At each end of a pool robot's two rollers sits a wheel that takes the drive; all four are one design, so 48,000 are needed a year. Distances run outward from the roller tube's end. The tube has a 57 mm bore, a 2 mm web across it, two notches 7 mm wide square to the web, and two screw ports in the web, 14 mm from the axis, for 4.2 mm screws. An HTD 8M belt, 10 mm wide, runs from 4.4 to 14.4 mm and needs 22 teeth. A rubber track runs from 15 to 37 mm: its band is 6.6 mm thick, its teeth have a pitch of 8.75 mm at mid-band, and the last 2.5 mm is a rib that must run beyond the wheel's teeth. A cap with a 41.6 mm pilot closes the wheel at 37.5 mm. A jam gives 4.5 N m. Water must flow through to the tube.

Belt and track have different pitches, yet one toothed rim serves both. With 22 grooves of the 8M form the rim is 54.6 mm across. The track's mid-band then runs at a radius of 30.6 mm, where 22 pitches of 8.75 mm just fit.

The teeth end at 34.1 mm, which leaves the track's rib a channel before the cap. A 70 mm flange, 3.5 mm thick, guides the belt on the inside.

Acetal suits wet teeth: it hardly swells and slides well. A jam puts 4.5/0.028 = 160 N on the belt's teeth. The rim is cored to 42 mm, which leaves about 2.5 mm under the grooves and takes the cap's pilot.

Four tabs, 9 mm long, enter the tube and straddle its web, so they carry torque. Two screw tubes and four 9 mm flood holes pass through the flange. All of it draws along the axis.

The model, in build123d:

```python
"""Wheel. z runs outward from the roller tube's end; WHEEL_X, TRACK_X and TEETH_END are measured from the robot's middle."""

import math
from build123d import *

DRAFT = 1
CLEAR = {2.9: 3.2, 3.5: 3.8, 4.2: 4.6}
BOSS = {2.9: 6.4, 3.5: 7.4, 4.2: 8.8}
TUBE_D = 62
TUBE_WALL = 2.5
TUBE_NOTCH = 7
PORT_R = 14  # screw ports in the tube
WHEEL_X, WHEEL_L, WHEEL_FLANGE, WHEEL_BORE = 163, 37.5, (70, 3.5), 42
FLOOD_D, FLOOD_R, FLOOD_ANGLE = 9, 13.5, 60  # holes through wheels and caps, by which the rollers fill and drain
PITCH = 8
PITCH_DEPTH = 0.7
WHEEL_TEETH = 22
HTD_GROOVE = (3.05, 2.55, 1.7, 3.6)
TRACK_X = 178
TRACK_W = 22
TRACK_RIB = 2.5
TEETH_END = TRACK_X + TRACK_W - TRACK_RIB - 0.4


def rise(length, angle=DRAFT):
    return abs(length) * math.tan(math.radians(angle))


def polar(r, angle, centre=(0, 0)):
    return centre[0] + r * math.cos(math.radians(angle)), centre[1] + r * math.sin(math.radians(angle))


def corners(*spots):
    """Each (a, b, ...) mirrored in a and in b."""
    return [(i * a, j * b, *rest) for a, b, *rest in spots for i in (1, -1) for j in (1, -1)]


def both(*spots):
    """Each (a, ...) mirrored in a."""
    return [(i * a, *rest) for a, *rest in spots for i in (1, -1)]


def level(z):
    return Plane.XY.offset(z)


def peg(plane, spot, d, length, draft=0.5):
    """A round boss or core pin, d across on the plane, that narrows by its draft; a negative length runs against the normal."""
    foot = Plane(plane.from_local_coords(spot), x_dir=plane.x_dir, z_dir=plane.z_dir * math.copysign(1, length))
    if not draft:
        return Solid.make_cylinder(d / 2, abs(length), foot)
    return Solid.make_cone(d / 2, d / 2 - rise(length, draft), abs(length), foot)


def oblong(plane, spot, w, h, r=0):
    if not r:
        return plane * Pos(*spot) * Wire.make_rect(w, h)
    centres = [(w / 2 - r, h / 2 - r), (r - w / 2, h / 2 - r), (r - w / 2, r - h / 2), (w / 2 - r, r - h / 2)]
    edges = []
    for k, centre in enumerate(centres):
        edges += [Edge.make_circle(r, Plane(centre), 90 * k, 90 * k + 90), Edge.make_line(polar(r, 90 * k + 90, centre), polar(r, 90 * k + 90, centres[(k + 1) % 4]))]
    return plane * Pos(*spot) * Wire(edges)


def pad(plane, spot, w, h, r, length, draft=DRAFT):
    """A block or pocket, w x h on the plane with corners r, that narrows by its draft."""
    less = rise(length, draft)
    return Solid.make_loft([oblong(plane, spot, w, h, r), oblong(plane.offset(length), spot, w - 2 * less, h - 2 * less, r and max(r - less, 0.3))], ruled=True)


def chain(plane, points):
    return [plane * Edge.make_line(a, b) for a, b in zip(points, points[1:])]


def arc(plane, a, b, c):
    return plane * Edge.make_three_point_arc(a, b, c)


def pitch_r(teeth, pitch=PITCH):
    return teeth * pitch / (2 * math.pi)


def toothed(teeth, z0, z1):
    """The rim of an HTD 8M pulley, with a groove on the x axis and half a degree of draft."""
    (mouth, waist, shoulder, deep), step, rows = HTD_GROOVE, 360 / teeth, []
    for z in (z0, z1):
        less, plane, edges = rise(z - z0, 0.55), level(z), []
        r = pitch_r(teeth) - PITCH_DEPTH - less
        wide, narrow = (math.degrees(math.asin((w + less) / (r - depth))) for w, depth in ((mouth, 0), (waist, shoulder)))
        for a in (k * step for k in range(teeth)):
            groove = [polar(r - depth, a + turn) for depth, turn in ((0, -wide), (shoulder, -narrow), (deep, 0), (shoulder, narrow), (0, wide))]
            edges += [*chain(plane, groove[:2]), arc(plane, *groove[1:4]), *chain(plane, groove[3:]), arc(plane, groove[4], polar(r, a + step / 2), polar(r, a + step - wide))]
        rows.append(Wire(edges))
    return Solid.make_loft(rows, ruled=True)


def flood_holes(length):
    return [peg(level(0), spot, FLOOD_D, length, 0) for spot in corners(polar(FLOOD_R, FLOOD_ANGLE))]


d, t = WHEEL_FLANGE
spigot, ports = TUBE_D - 2 * TUBE_WALL - 0.4, both((PORT_R, 0))
with BuildPart() as wheel:
    with BuildSketch():
        Circle(d / 2)
    extrude(amount=t)
    fillet(wheel.edges().filter_by(GeomType.CIRCLE), 1.2)
    add([toothed(WHEEL_TEETH, t, TEETH_END - WHEEL_X), peg(level(t), (0, 0), WHEEL_BORE + 5, WHEEL_L - t, 0.55)])
    add(peg(level(WHEEL_L), (0, 0), WHEEL_BORE, t - WHEEL_L, 0.55), mode=Mode.SUBTRACT)
    add([peg(level(t), spot, BOSS[4.2] + 0.8, WHEEL_L - t, 0.55) for spot in ports])
    tabs = peg(level(0), (0, 0), spigot, -9, DRAFT) - peg(level(0), (0, 0), spigot - 5, -9, -DRAFT)
    add(tabs - [pad(level(0), (0, 0), w, h, 0, -9, -2) for w, h in ((80, 2.4), (TUBE_NOTCH + 1, 80))])
    add([peg(level(0), spot, CLEAR[4.2], WHEEL_L, -0.55) for spot in ports] + flood_holes(t), mode=Mode.SUBTRACT)

result = wheel.part
```
